In a robot hand's forearm, four servos in a row each pull two sheathed cables. We need the piece that holds the eight sheath ends above the spools and passes their thrust to the frame.

Measure from the frame's front face and its middle line.
- Frame rails: 29.5 to 35 mm out on each side, with an M2.5 thread at 32.25 mm, 8.25 mm above the spools' axis.
- Sheath ends: M2.5 hollow screws, 8 mm long, parallel to the rails. They stand at -26, -11, 4 and 19 mm, 9 mm in front of the face, and at -19, -4, 11 and 26 mm, 11 mm in front.
- Servo cases stand 6 mm proud, out to 28.5 mm. Spools reach 4.5 mm above their axis.
- Other sheaths pass 14 mm in front; the housing wall is 36 mm out.

One cable of each servo pulls up to 250 N, toward the spools. Dry indoor use; 800 a year.

Four cables at 250 N push 1,000 N onto a beam that can rest only on the two rails, so I make it a bridge. It is 6.5 mm high and 6.8 mm thick and clears the servo cases by 0.3 mm, but by only 0.17 mm where its rounded inside corners pass the edges of the two outer cases.

The worst case is the inner cable of every pair pulling. With supports 64.5 mm apart, the moment is 500 × 32.25 − 250 × (4 + 19) = 10,400 N·mm. A threaded hole leaves 4.3 mm of thickness, so the stress is 10,400 / (4.3 × 6.5²/6) = about 340 MPa. That is beyond 6061, so the bar is milled from 7075-T6 and anodised.

The thrust acts about 10 mm in front of the rails and tips the feet. A toe on each foot runs 3 mm further toward the spools. It lengthens the screw's lever from 3.25 to 6.25 mm and cuts its pull from about 1,540 to 800 N.

The model, in CadQuery:

```python
"""Tensioner bar. The frame's front face is at y = 6; z = 0 is the bar's underside, 5 mm above the spools' axis."""

import cadquery as cq

THREAD = {1.6: (0.35, 1.25, 1.8, 0), 2: (0.4, 1.6, 2.2, 4.5), 2.5: (0.45, 2.05, 2.7, 5.6), 3: (0.5, 2.5, 3.4, 6.72), 4: (0.7, 3.3, 4.5, 0), 6: (1, 5, 6.6, 0)}
CORNER = 1.6  # inside corners, for a 3 mm cutter
RAIL_X = (29.5, 35)
RAIL_Y = (-1, 6)
RAIL_MID = (sum(RAIL_X) / 2, sum(RAIL_Y) / 2)
COLUMNS = [-22.5, -7.5, 7.5, 22.5]
SERVO_ABOVE = 6
SPOOL_GROOVES = (2.6, 4.6)
LANE_X = 3.5
SPOOL_Y = RAIL_Y[1] + SERVO_ABOVE + 0.4
BAR_H = 6.5
BAR_Y = (12.3, 19.1)
BAR_TOE = (3, 4)  # length and height: it props each foot against the tendons' pull

TENDON_LANES = [(s * LANE_X, SPOOL_Y + groove) for s, groove in zip((-1, 1), SPOOL_GROOVES)]

# The bar with a foot at each end
bar = (
    cq.Workplane("XY")
    .polyline([
        (RAIL_X[0], BAR_Y[0]),
        (RAIL_X[0], RAIL_Y[1]),
        (RAIL_X[1], RAIL_Y[1]),
        (RAIL_X[1], BAR_Y[1]),
        (-RAIL_X[1], BAR_Y[1]),
        (-RAIL_X[1], RAIL_Y[1]),
        (-RAIL_X[0], RAIL_Y[1]),
        (-RAIL_X[0], BAR_Y[0]),
    ])
    .close()
    .extrude(BAR_H)
    .edges("|Z and (not <Y) and (not >Y)").fillet(CORNER)
    .edges("|Z and >Y").fillet(0.5)
)

# Tendon holes
tendon_holes = (
    cq.Workplane("XY")
    .pushPoints([(x + dx, y) for x in COLUMNS for dx, y in TENDON_LANES])
    .circle(2.5 / 2)
    .extrude(BAR_H)
)

# Toes under the feet
toes = (
    cq.Workplane("XY")
    .pushPoints([(s * RAIL_MID[0], RAIL_Y[1] + BAR_TOE[1] / 2) for s in (-1, 1)])
    .rect(RAIL_X[1] - RAIL_X[0], BAR_TOE[1])
    .extrude(-BAR_TOE[0])
)

# Clearance holes for the screws, from the back through the feet
screw_holes = (
    cq.Workplane("XZ", origin=(0, BAR_Y[1], BAR_H / 2))
    .pushPoints([(s * RAIL_MID[0], 0) for s in (-1, 1)])
    .circle(THREAD[2.5][2] / 2)
    .extrude(BAR_Y[1] - RAIL_Y[1])
)

result = bar.union(toes).cut(tendon_holes).cut(screw_holes)
```
